Carries the battery's negative current, 290 A continuous, from the cable studs to a power board in a sealed box with little airflow.

Datum: axis and top of an M8 support insulator; y runs toward the board, z up.
- Cable studs: two M10 at y −123, x −5 and 28, seat at z 26. Insulating walls stand at x −21.7 and 44.7.
- The studs' block ends at y −85. A 4.2 screw at x 0, y −100 holds the bar to it.
- Board terminals: three M5 at x 0, y 65, 120 and 175, tops at z −62.
- A current sensor on the board at y 45 needs the bar straight and level above it, at terminal height.
- A parallel bar of opposite polarity runs 60 mm away at x −60.

Needed: 20,000 a year.

Three levels have to be joined by one conductor, and a single piece of copper avoids bolted joints that could heat up. It is blanked from 4 mm ETP strip, bent and tinned for the contact faces.

A width of 30 gives 120 mm². The tightest place is the 9 mm hole over the insulator, where 84 mm² remain: 290 / 84 = 3.5 A/mm². Over about 330 mm to the middle terminal the bar loses some 4 W, which it can shed in still air.

At the studs the bar widens to a 63 × 30 head that fits between the walls. One crank, just past the block, steps down 26 to the insulator. A second at y 28 drops 62 to the board, early enough to leave the bar flat over the sensor. Inside bend radii equal the thickness.

The part in CadQuery (millimetres):

```python
"""Minus bar. From its raised studs down to an insulator, and on like the plus bar.

The insulator's axis stands at x = 0, y = 225 here, and its top is z = 0.
"""

import cadquery as cq

CLEAR = {3: 3.4, 4: 4.5, 5: 5.5, 6: 6.6, 8: 9, 10: 11}  # ISO 273 medium


def grid(xs, ys):
    return [(x, y) for y in ys for x in xs]


def row(middle, pitch, count):
    return [middle + pitch * (k - (count - 1) / 2) for k in range(count)]


HEAVY_T = 2
LOW_LEVEL = 10
SHORT_PILLAR = 30
LOW_FACE = LOW_LEVEL + HEAVY_T
TERMINAL_H = 8
LOW_STUD = LOW_FACE + TERMINAL_H
BAY_T = 2
BAY_LEVEL = LOW_LEVEL + SHORT_PILLAR
BAY_FACE = BAY_LEVEL + BAY_T
BLOCK_Y = 112
BLOCK_L = 56
BLOCK_H = 40
STUD_Y = -10
FIXING_Y = 13
BAR_LEVEL = BAY_FACE + BLOCK_H
BLOCK_RISE, CRANK_Y = 26, 147  # the minus studs stand so much higher than the insulator's top
BATTERY_X = -121
BATTERY_POLES = row(0, 69, 2)
BATTERY_STUDS = row(0, 33, 2)  # each takes a palm 32 wide, DIN 46235 120 mm2, which is crimped on once its cable has passed the gland
BARS_X = -128
PLUS_X, MINUS_X = row(BARS_X, 60, 2)
BAR_W, BAR_T, BAR_HEAD, BAR_END, BAR_DROP_Y, BAR_BOLTS = 30, 4, 63, 12.5, 253, row(345, 55, 3)
FUSE_SPAN = 61
FUSE_Y = 194.5


def drill(body, points, d, top, depth):
    return body.copyWorkplane(cq.Workplane("XY", origin=(0, 0, top))).pushPoints(points).hole(d, depth)


def folded(start, drop, end, high, low):
    """Bar from y = start to end, stepping at y = drop from level high to low, with square bends of inside radius BAR_T."""
    t = BAR_T
    back, front = drop - t / 2, drop + t / 2
    return (
        cq.Workplane("YZ")
        .moveTo(start, high)
        .lineTo(back - t, high)
        .tangentArcPoint((back, high - t), relative=False)
        .lineTo(back, low + 2 * t)
        .tangentArcPoint((back + 2 * t, low), relative=False)
        .lineTo(end, low)
        .lineTo(end, low + t)
        .lineTo(front + t, low + t)
        .tangentArcPoint((front, low + 2 * t), relative=False)
        .lineTo(front, high - t)
        .tangentArcPoint((front - 2 * t, high + t), relative=False)
        .lineTo(start, high + t)
        .close()
        .extrude(BAR_W / 2, both=True)
    )


def bar_head(pole, end, level):
    """Head of a battery bar, plus (0) or minus (1), from its two M10 studs up to y = end."""
    x, y = BATTERY_X + BATTERY_POLES[pole] - (PLUS_X, MINUS_X)[pole], BLOCK_Y + STUD_Y
    neck = (
        cq.Workplane("XY", origin=(0, (y + end) / 2, level))
        .rect(BAR_W, end - y)
        .extrude(BAR_T)
    )
    head = (
        cq.Workplane("XY", origin=(x, y, level))
        .rect(BAR_HEAD, BAR_W)
        .extrude(BAR_T)
        .edges("|Z")
        .fillet(3)
        .union(neck)
    )
    head = drill(head, [(x + stud, y) for stud in BATTERY_STUDS], 10.5, level + BAR_T, BAR_T)
    return drill(head, [(0, BLOCK_Y + FIXING_Y)], CLEAR[4], level + BAR_T, BAR_T)


def make_plus_bar():
    """The stretch that both battery bars share, from the insulator down to the board; its upper level lies on z = 0."""
    low, post = LOW_STUD - BAR_LEVEL, FUSE_Y + FUSE_SPAN / 2
    bar = folded(post - BAR_END, BAR_DROP_Y, BAR_BOLTS[-1] + BAR_END, 0, low)
    bar = drill(bar, [(0, post)], CLEAR[8], BAR_T, BAR_T)
    return drill(bar, grid([0], BAR_BOLTS), 6, low + BAR_T, BAR_T)


end = BLOCK_Y + BLOCK_L / 2
result = (
    make_plus_bar()
    .union(folded(end, CRANK_Y, FUSE_Y + FUSE_SPAN / 2 - BAR_END, BLOCK_RISE, 0))
    .union(bar_head(1, end, BLOCK_RISE))
)
```
